A gripper jaw consists of two parallel steel cheeks, 25 thick and 190 apart, that swing on a common pivot. They need tying together near the pivot, so that they work as one.

Measured from the pivot, outwards and downwards: the cheeks' outer edge is at 410 out. A fixed arm between the cheeks sweeps out to 210 as the jaw swings. An upright plate between 365 and 377 out ends 55 below the pivot, and its top edge needs holding.

The grip of 91 kN may sit 13 mm off the middle, which puts some 6 kN more than its half on one cheek. 16 a year, indoors.

A flat plate welded to both cheeks keeps them parallel and spreads an off-centre grip between them. It is laser-cut from 20 mm S355, and its 190 width is the gap between the cheeks.

It runs from 255 to 405 out. The inner end stays 45 clear of the fixed arm's reach, and the outer end stops 5 inside the cheeks' edge, where a weld can be laid.

Its underside is 55 below the pivot, on top of the upright plate. It projects on both sides of that plate, so the two form a T that braces the cheeks in two directions. 6 kN along a joint of 150 × 20 is 2 MPa.

CAD program (CadQuery, mm):

```python
"""Jaw shelf. x runs outward and z up; the origin is the middle of the underside, 330 out from the pivot and 55 below it."""

import cadquery as cq

JAW_W = 240
CHEEK_T = 25
JAW_SHELF = (255, 405, -55, 20)
JAW_GAP = JAW_W - 2 * CHEEK_T

thickness = JAW_SHELF[3]

result = cq.Workplane("XY").box(JAW_SHELF[1] - JAW_SHELF[0], JAW_GAP, thickness, centered=(True, True, False))
```
